This link swings a palletizing robot's forearm about the shoulder. Its datum is the shoulder axis and the shoulder reducer's output face: 118 mm pilot, nine M10 on a 90 mm circle. The elbow axis is parallel, 600 mm away. The elbow reducer's output faces the same way, 37 mm further out (96 mm pilot, nine M8 on a 74 mm circle). On both circles the screws stand in three groups 120° apart, at 24° steps within each. Behind it, 67 mm out, sits a stub shaft's 120 mm flange, with six M6 on a 104 mm circle. A 19 mm cable bundle enters on the shoulder axis from outside and leaves near the elbow. In a crash a levelling rod's 30 mm end eye comes 77 mm behind the link's centreline, 55 mm out and 185 mm up from the shoulder. Peak torque is 1,029 N m; in a crash, a stop pin 108 mm from the shoulder axis pushes with 46 kN. The arm also holds the elbow's own stop pin, 20 mm thick and pressed in 40 mm deep, 8 mm before the centreline, 486 mm up and 15 mm out; it bends at 27 kN. The boring head ends at 100 mm. Build 300 a year.

Cables inside and bending outside both ask for a hollow box, so the arm is sand cast round a core. The crash sets the material: 46 kN × 0.108 m = 5.0 kN m. The side walls, about 9 x 46 mm each and 110 mm apart, then see 5,000 / 0.11 / 414 = 110 MPa. Ductile iron takes that and yields before it cracks. Normal peak torque gives 23 MPa.

The arm tapers towards the elbow, where the moment is smaller. Two windows of 60 x 86 mm, through both faces, support the core in the mould and let the sand out. The rear edge is hollowed to 57 mm from the centreline where the rod's end passes. A cast lug at the root meets the stop pins. Both reducer seats open to one side, so they are cut in one clamping and stay parallel. The 118 and 120 mm seats are circle-milled and gauged.

CAD program (FreeCAD, mm):

```python
"""Lower arm: z runs from the shoulder axis to the elbow, x to the rear and y outward; the shoulder reducer's output face lies at y = 57."""

import math
import FreeCAD as App
import Part
from FreeCAD import Vector

LOWER_ARM = 600
ARM_PARTING = 108  # the middle plane of the lower arm's mould
LEAN = 32
STOCK, DRAFT = 2.5, 1.2  # on castings
EDGE_BREAK = 0.4  # on every cut edge that a hand meets, by a chamfer mill before painting
PITCH = {3: 0.5, 4: 0.7, 5: 0.8, 6: 1, 8: 1.25, 10: 1.5, 12: 1.75}
CLEARANCE = {3: 3.4, 4: 4.5, 5: 5.5, 6: 6.6, 8: 9, 10: 11, 12: 13.5}
UP, DOWN, NEAR, FAR = (0, 0, 1), (0, 0, -1), (0, -1, 0), (0, 1, 0)


def polar(radius, angle, centre=(0, 0)):
    return centre[0] + radius * math.cos(math.radians(angle)), centre[1] + radius * math.sin(math.radians(angle))


def spaced(count, first=0):
    return [first + 360 * k / count for k in range(count)]


def circle_of(pcd, angles, centre=(0, 0)):
    return [polar(pcd / 2, a, centre) for a in angles]


def corners(across, high, centre=(0, 0)):
    return [(centre[0] + i * across / 2, centre[1] + j * high / 2) for i, j in ((1, 1), (-1, 1), (-1, -1), (1, -1))]


def in_space(spot, out, level):
    """A spot (x, y), (x, z) or (y, z) on the face that looks along out."""
    axis = [abs(c) for c in out].index(1)
    return Vector(*spot[:axis], level, *spot[axis:])


class Holes:
    """Like holes in one face. kind: drilled, tapped, tapped through, reamed, bored, milled, faced or groove."""

    def __init__(self, kind, d, depth, out, level, spots=((0, 0),), lead=0, frame=None, wide=0):
        self.kind = kind
        self.d = d
        self.depth = depth
        self.out = out  # the way the face looks
        self.level = level  # the face's coordinate along that axis
        self.spots = spots
        self.lead = lead  # lead-in chamfer
        self.frame = frame or App.Placement()  # of a slanted face
        self.wide = wide  # of a ring groove, whose d is its middle

    def places(self):
        way = self.frame.Rotation.multVec(Vector(*self.out))
        turn = App.Rotation(Vector(0, 0, 1), way)
        return [App.Placement(self.frame.multVec(in_space(s, self.out, self.level)), turn) for s in self.spots]

    def thread(self):
        """Tap drill and the depth to drill."""
        pitch = PITCH[self.d]
        return round(self.d - pitch + 0.001, 1), self.depth + 3 * pitch


def faced(d, out, level, spots=((0, 0),), stock=STOCK + 1):
    """A round face, cut down to level."""
    return Holes("faced", d, stock, out, level + stock * sum(out), spots)


class Reducer:
    """A two-stage cycloidal reducer: z = 0 is the face that its case seats on, the output looks along +z."""

    def __init__(self, pilot, nose, face, output, output_pcd, output_screw):
        self.pilot = pilot
        self.nose = nose
        self.face = face
        self.output = output
        self.output_pcd = output_pcd
        self.output_screw = output_screw


RV42 = Reducer(134, 48, 52, 118, 90, 10)
RV25 = Reducer(112, 46, 50, 96, 74, 8)
CARRIER_ANGLES = [group + step for group in spaced(3, 60) for step in (-24, 0, 24)]  # between the planet gears
GROOVE_DEEP = 1.55
GROOVE_WIDE = 2.7
STOP_D = 20
STOP_SEATED = 40
ZERO_PIN, ZERO_DEEP = 8, 14  # with every axis at 0, a gauge pin passes a pair of reamed holes across waist, shoulder and elbow


def carrier_ring(r):
    return r.output_pcd - CLEARANCE[r.output_screw] - 9 + CLEARANCE[r.output_screw] % 1


def carrier_groove(r, out, level, spot=(0, 0)):
    return Holes("groove", carrier_ring(r), GROOVE_DEEP, out, level, [spot], wide=GROOVE_WIDE)


J2_SEAT_Y = 5
LUG_REAR, LUG_FRONT, LUG_R, LUG_TOP, LUG_Y = -34, 56, 116, 122, 54  # the lower arm's stop lug; its front face is a radius of the shoulder, so many degrees before the arm
SHOULDER_ZERO_R = 91
ARM_NEAR, ARM_FAR, ARM_WALL = 90, 136, 8
ARM_ROOT_R, ARM_NECK, ARM_NECK_U, ARM_TIP_R, ARM_STEP_R, ARM_STEP = 73, 53, 520, 66, 152, 3
ARM_WINDOWS, ARM_WINDOW = (226, 400), (60, 86, 18)
ARM_REAR = 66
ARM_RIB_U, ARM_RIB_Y = 460, 72
ROD_RELIEF = [(ARM_REAR, 130), (57, 170), (57, 202), (62, 250)]  # the rear edge clears the rear rod while a shoulder pin bends
ARM_WEB_Y, ARM_POCKET_R = 75, 58
J3_SEAT_Y = 44
J2_FACE_Y, J3_FACE_Y = J2_SEAT_Y + RV42.face, J3_SEAT_Y + RV25.face
ARM_BOSS_Y = J2_SEAT_Y + RV42.nose + 1  # it runs 1 clear of the reducer's case and seal
SKIRT_Y, ELBOW_WEB_Y, STUB_Y, STUB_FLANGE, STUB_PCD = 74, 110, 124, 120, 104
ELBOW_STOP, ELBOW_STOP_Y, ELBOW_ZERO, ELBOW_ZERO_Y = (-8, 486), 72, (-24, 520), 48
TIP = (0, LOWER_ARM)
ARM_COVER_SCREWS = [(s * 39, u) for u in (172, 313, 452) for s in (1, -1)]
HUB_COVER_SCREWS = circle_of(131, spaced(4, 45))
ARM_ROOT_FACE = faced(150, NEAR, ARM_BOSS_Y)
ARM_ROOT_SEAT = Holes("bored", RV42.output, J2_FACE_Y - ARM_BOSS_Y, NEAR, ARM_BOSS_Y, lead=0.5)
ARM_ROOT_HOLES = Holes("drilled", CLEARANCE[10], ARM_WEB_Y - J2_FACE_Y + STOCK, NEAR, J2_FACE_Y, circle_of(RV42.output_pcd, [a - 90 for a in CARRIER_ANGLES]))
ARM_SKIRT_BORE = Holes("milled", RV25.pilot + 4, J3_FACE_Y - 3 - SKIRT_Y, NEAR, SKIRT_Y, [TIP])
ARM_TIP_SEAT = Holes("bored", RV25.output, 3, NEAR, J3_FACE_Y - 3, [TIP], lead=0.5)
ARM_TIP_HOLES = Holes("drilled", CLEARANCE[8], ELBOW_WEB_Y - J3_FACE_Y + STOCK, NEAR, J3_FACE_Y, circle_of(RV25.output_pcd, [90 + a for a in CARRIER_ANGLES], TIP))
ARM_RING_GROOVES = [carrier_groove(RV42, NEAR, J2_FACE_Y), carrier_groove(RV25, NEAR, J3_FACE_Y, TIP)]
ARM_STOP_FACE = faced(46, NEAR, ELBOW_STOP_Y, [ELBOW_STOP])
ARM_STOP_SEAT = Holes("bored", STOP_D, STOP_SEATED, NEAR, ELBOW_STOP_Y, [ELBOW_STOP], lead=1)
ARM_STOP_HOLE = Holes("drilled", CLEARANCE[10], ARM_FAR - ELBOW_STOP_Y - STOP_SEATED + 1, FAR, ARM_FAR, [ELBOW_STOP], lead=EDGE_BREAK)  # to drive a bent pin out
ARM_ZERO_HOLES = [Holes("reamed", ZERO_PIN, 2 * ZERO_DEEP, NEAR, y, [spot], lead=EDGE_BREAK) for y, spot in ((LUG_Y, polar(SHOULDER_ZERO_R, 90 + LEAN)), (ELBOW_ZERO_Y, ELBOW_ZERO))]
ARM_ZERO_WAYS = [Holes("drilled", CLEARANCE[8], ARM_FAR - hole.level - hole.depth, FAR, ARM_FAR, hole.spots, lead=EDGE_BREAK) for hole in ARM_ZERO_HOLES]
ARM_CABLE_HOLES = Holes("milled", 28, ARM_WALL + 1, NEAR, ARM_NEAR, [(29, 505)], lead=1)
ARM_HARNESS_TAP = Holes("tapped", 5, 11, NEAR, ARM_RIB_Y, [(34, ARM_RIB_U)])  # for the clip that starts the elbow's loop
ARM_ROOT_WEB = faced(110, FAR, ARM_WEB_Y)
ARM_TIP_FACE = faced(140, FAR, ARM_FAR, [TIP])
ARM_STUB_SEAT = Holes("bored", STUB_FLANGE, ARM_FAR - STUB_Y, FAR, ARM_FAR, [TIP], lead=0.5)
ARM_TIP_WEB = Holes("milled", 91, STUB_Y - ELBOW_WEB_Y, FAR, STUB_Y, [TIP])
ARM_STUB_TAPS = Holes("tapped", 6, 14, FAR, STUB_Y, circle_of(STUB_PCD, spaced(6), TIP))
ARM_HUB_COVER_TAPS = Holes("tapped", 4, 10, FAR, ARM_FAR, HUB_COVER_SCREWS)
ARM_COVER_TAPS = Holes("tapped through", 4, ARM_WALL, FAR, ARM_FAR, ARM_COVER_SCREWS)
ARM_EARTH_TAP = Holes("tapped", 5, 11, FAR, ARM_WEB_Y, [(28, 0)])
ARM_GREASE_PORTS = [Holes("drilled", 5, 12.5, NEAR, J2_FACE_Y, [(0, -14)]), Holes("drilled", 5, 11.5, NEAR, J3_FACE_Y, [(0, LOWER_ARM + 12.5)])]
ARM_GREASE_TAPS = [Holes("tapped", 6, 12, DOWN, 1 - ARM_ROOT_R, [(0, 66)]), Holes("tapped", 6, 12, UP, LOWER_ARM + ARM_TIP_R, [(0, 102)])]
ARM_GREASE_WAYS = [Holes("drilled", 5, abs(tap.level - port.spots[0][1]) + 1, tap.out, tap.level, tap.spots) for tap, port in zip(ARM_GREASE_TAPS, ARM_GREASE_PORTS)]


def lug_front(y, u):
    """A place on the drafted front of the stop lug."""
    lean = math.radians(DRAFT)
    point = Vector(LUG_TOE[0] + (ARM_PARTING - y) * math.tan(lean), y, u)
    return App.Placement(point, App.Rotation(Vector(0, 0, 1), Vector(-math.cos(lean), -math.sin(lean), 0)))


LUG_TOE = polar(LUG_R, 90 + LUG_FRONT)
ARM_HOSE_TAP = Holes("tapped", 8, 14, UP, 0, lead=1, frame=lug_front(96, 89))  # for the tool's hoses


def machine(body, *features):
    """Cuts holes, bores and faces into a body."""
    cutters = []
    for holes in features:
        r = holes.d / 2
        if holes.kind == "groove":
            profile = corners(holes.wide, holes.depth, (r, -holes.depth / 2))
        else:
            profile = [(0, 0), *([(r + holes.lead, 0), (r, -holes.lead)] if holes.lead else [(r, 0)]), (r, -holes.depth)]
            if holes.kind == "tapped":
                core, drilled = holes.thread()
                profile += [(core / 2, -holes.depth), (core / 2, -drilled)]
            profile.append((0, profile[-1][1]))
        wire = Part.makePolygon([Vector(x, 0, z) for x, z in profile + profile[:1]])
        cutter = Part.Face(wire).revolve(Vector(0, 0, 0), Vector(0, 0, 1), 360)
        cutters += [cutter.transformed(place.toMatrix()) for place in holes.places()]
    return body.cut(cutters).removeSplitter()


def rounded(points, radius):
    """A counterclockwise polygon with rounded corners; radius is one number, or one for each corner.

    Each corner is an arc: its centre, its radius (negative in a hollow corner), the angle of its first normal and its turn.
    """
    outline = []
    radii = radius if isinstance(radius, tuple) else [radius] * len(points)
    for k, (point, r) in enumerate(zip(points, radii)):
        before, after = points[k - 1], points[(k + 1) % len(points)]
        first = math.degrees(math.atan2(point[1] - before[1], point[0] - before[0])) - 90
        last = math.degrees(math.atan2(after[1] - point[1], after[0] - point[0])) - 90
        turn = (last - first + 180) % 360 - 180
        r = math.copysign(r, turn)
        centre = polar(-r / math.cos(math.radians(turn / 2)), first + turn / 2, point)
        outline.append((centre, r, first, turn))
    return outline


def pad(wide, high, radius, centre=(0, 0)):
    return rounded(corners(wide, high, centre), radius)


def disc(radius, centre=(0, 0)):
    return [(centre, radius, 0, 360)]


def corner_points(corner, inset, z):
    """The start, middle and end of a corner, after its outline has shrunk by inset."""
    centre, r, first, turn = corner
    if r == 0:
        return [Vector(*polar(-inset / math.cos(math.radians(turn / 2)), first + turn / 2, centre), z)] * 3
    return [Vector(*polar(r - inset, first + turn * k / 2, centre), z) for k in range(3)]


def drafted(outline, start, end, edge=0, draft=DRAFT):
    """Draws an outline along y from start to end; it narrows by the draft, and its far edge is rounded."""
    high = abs(end - start)
    inset = high * math.tan(math.radians(draft))
    if len(outline) == 1:
        centre, r = outline[0][:2]
        solid = Part.makeCone(r, r - inset, high, Vector(*centre, 0))
    else:
        low = [corner_points(corner, 0, 0) for corner in outline]
        top = [corner_points(corner, inset, high) for corner in outline]
        faces = []
        for k, (centre, r, first, turn) in enumerate(outline):
            if low[k - 1][2].distanceToPoint(low[k][0]) > 1e-6:
                faces.append(Part.Face(Part.makePolygon([low[k - 1][2], low[k][0], top[k][0], top[k - 1][2], low[k - 1][2]])))
            if r:
                line = Part.LineSegment(low[k][0], top[k][0]).toShape()
                faces.append(line.revolve(Vector(*centre, 0), Vector(0, 0, math.copysign(1, turn)), abs(turn)))
        for rim in (low, top):
            edges = []
            for k, points in enumerate(rim):
                if rim[k - 1][2].distanceToPoint(points[0]) > 1e-6:
                    edges.append(Part.LineSegment(rim[k - 1][2], points[0]).toShape())
                if outline[k][1]:
                    edges.append(Part.Arc(*points).toShape())
            faces.append(Part.Face(Part.Wire(edges)))
        solid = Part.Solid(Part.Shell(faces))
    if edge:
        solid = solid.makeFillet(edge, [e for e in solid.Edges if e.BoundBox.ZMin > high - 1e-3])
    if end > start:
        solid = solid.mirror(Vector(0, 0, 0), Vector(0, 0, 1))
    return solid.rotated(Vector(0, 0, 0), Vector(1, 0, 0), 90).translated(Vector(0, start, 0))


def joined(body, piece, radius):
    """Fuses a piece to a body and fillets the edges where they meet."""
    old = Part.makeCompound(body.Edges + piece.Edges)
    body = body.fuse(piece).removeSplitter()
    seam = []
    for e in body.Edges:
        middle = Part.Vertex(e.valueAt((e.FirstParameter + e.LastParameter) / 2))
        if middle.distToShape(old)[0] > 1e-3:
            seam.append(e)
    return body.makeFillet(radius, seam)


def blend(body, radius, point):
    """Fillets the edge that runs nearest to a point."""
    spot = Part.Vertex(point)
    return body.makeFillet(radius, [min(body.Edges, key=lambda e: e.distToShape(spot)[0])])


def tangent(centre, radius, point, side):
    """The angle at which a line from point touches a circle."""
    return math.degrees(math.atan2(point[1] - centre[1], point[0] - centre[0]) + side * math.acos(radius / math.dist(centre, point)))


def both_ways(outline, near, far, edge=0):
    """Draws an outline to both sides of the parting, along y."""
    return drafted(outline, ARM_PARTING, near, edge).fuse(drafted(outline, ARM_PARTING, far, edge))


def arm_half(u):
    return ARM_ROOT_R + (ARM_NECK - ARM_ROOT_R) * u / ARM_NECK_U


def root_disc(radius, rear, start, end):
    """A disc round the shoulder, flat behind."""
    flat = pad(2 * radius, 4 * radius, 0, (rear - radius, 0))
    return drafted(disc(radius), start, end).common(drafted(flat, start, end))


def lower_arm_outline():
    neck, heel = (ARM_NECK, ARM_NECK_U), (ARM_REAR, -math.sqrt(ARM_ROOT_R ** 2 - ARM_REAR ** 2))
    root, head = tangent((0, 0), ARM_ROOT_R, neck, -1), tangent(TIP, ARM_TIP_R, neck, 1)
    heel_r = 40
    heel_centre = (ARM_REAR - heel_r, -math.sqrt((ARM_ROOT_R - heel_r) ** 2 - (ARM_REAR - heel_r) ** 2))
    heel_angle = math.degrees(math.atan2(heel_centre[1], heel_centre[0]))
    points = [heel, *ROD_RELIEF, neck, polar(ARM_TIP_R, head, TIP)]
    points += [polar(ARM_TIP_R, 180 - head, TIP), (-ARM_NECK, ARM_NECK_U), polar(ARM_ROOT_R, 180 - root)]
    bends = rounded(points, (0, 90, 90, 90, 90, 200, 0, 0, 0.02, 0))  # the front of the neck is all but sharp
    return [
        ((0, 0), ARM_ROOT_R, 180 - root, 180 + root + heel_angle),
        (heel_centre, heel_r, heel_angle, -heel_angle),
        *bends[1:6],
        (TIP, ARM_TIP_R, head, 180 - 2 * head),
        bends[8],
    ]


def lower_arm_pattern():
    arm = both_ways(lower_arm_outline(), ARM_NEAR, ARM_FAR, 4)
    # the root is thicker
    step = rounded([(ARM_REAR - 6, 0), *((x - 6, u) for x, u in ROD_RELIEF[:2]), *((5 - arm_half(u), u) for u in (ROD_RELIEF[1][1], 0))], 0)
    step = drafted(step, ARM_NEAR, ARM_NEAR - ARM_STEP, draft=30).common(drafted(disc(ARM_STEP_R), ARM_NEAR, ARM_NEAR - ARM_STEP, draft=30))
    arm = arm.fuse(step).removeSplitter()
    arm = arm.fuse(root_disc(ARM_ROOT_R - 1, ARM_REAR - 1, ARM_NEAR + 4, ARM_BOSS_Y - STOCK)).removeSplitter()
    lug = [LUG_TOE, polar(-LUG_REAR / math.sin(math.radians(LUG_FRONT)), 90 + LUG_FRONT), (LUG_REAR, LUG_TOP), (-70, LUG_TOP), (LUG_TOE[0], 100)]
    arm = arm.fuse(drafted(rounded(lug, 4), ARM_PARTING, LUG_Y, 2)).removeSplitter()
    arm = joined(arm, drafted(disc(ARM_TIP_R - 0.6, TIP), ARM_NEAR + 4, SKIRT_Y, 1.5), 2)
    arm = arm.cut(drafted(disc(RV25.pilot / 2 - 0.5, TIP), SKIRT_Y, J3_FACE_Y - 3 - STOCK))
    arm = joined(arm, drafted(pad(56, 22, 6, (16, ARM_RIB_U)), ARM_NEAR + 4, ARM_RIB_Y, 4, 3), 2.5)  # the rib under the elbow
    arm = arm.fuse(drafted(disc(STOP_D, ELBOW_STOP), ARM_NEAR, ELBOW_STOP_Y - STOCK)).removeSplitter()
    arm = arm.fuse(drafted(disc(10, ELBOW_ZERO), ARM_NEAR, ELBOW_ZERO_Y, 2)).removeSplitter()
    arm = blend(arm, 2, in_space(polar(10, 180, ELBOW_ZERO), NEAR, ARM_NEAR))
    arm = arm.fuse(drafted(disc(ARM_TIP_R - 1, TIP), ARM_FAR - 4, ARM_FAR + STOCK)).removeSplitter()
    return arm.cut(drafted(disc(43, TIP), ARM_FAR + STOCK, ELBOW_WEB_Y + STOCK, 2, 2))


def lower_arm_core():
    (front, low), (neck, high), rear = *((arm_half(u) - ARM_WALL - 1, u) for u in (95, 522)), min(ROD_RELIEF)[0] - ARM_WALL - 1
    x, u = ELBOW_STOP[0] + STOP_D, ELBOW_STOP[1] - STOP_D  # the corner with the stop stays solid
    room = [(rear, low), (neck, high), (x, high), (x, u), (ARM_WALL + 1 - arm_half(u), u), (-front, low)]
    core = both_ways(rounded(room, 10), ARM_NEAR + ARM_WALL, ARM_FAR - ARM_WALL, 4)
    core = core.fuse(both_ways(pad(56, 70, 6, (0, 72)), ARM_NEAR + ARM_WALL + 1, ARM_FAR - ARM_WALL - 1, 3))  # the cables' way from the hub
    core = core.fuse(drafted(disc(ARM_POCKET_R + 1), ARM_FAR, ARM_WEB_Y + STOCK, 2))
    for u in ARM_WINDOWS:
        core = core.fuse(both_ways(pad(*ARM_WINDOW, (0, u)), ARM_NEAR - 20, ARM_FAR + 20))
    return core.removeSplitter()


arm = lower_arm_pattern().cut(lower_arm_core()).removeSplitter()
arm = machine(arm, ARM_ROOT_FACE, ARM_ROOT_SEAT, ARM_ROOT_HOLES, ARM_SKIRT_BORE, ARM_TIP_SEAT, ARM_TIP_HOLES, ARM_STOP_FACE, ARM_STOP_SEAT, ARM_STOP_HOLE, ARM_CABLE_HOLES)
arm = machine(arm, ARM_ROOT_WEB, ARM_TIP_FACE, ARM_STUB_SEAT, ARM_TIP_WEB, ARM_STUB_TAPS, ARM_HUB_COVER_TAPS, ARM_COVER_TAPS, ARM_EARTH_TAP, ARM_HOSE_TAP, ARM_HARNESS_TAP)
arm = machine(arm, *ARM_GREASE_PORTS, *ARM_GREASE_TAPS, *ARM_GREASE_WAYS, *ARM_RING_GROOVES, *ARM_ZERO_HOLES, *ARM_ZERO_WAYS)

result = arm
Part.show(result)
```
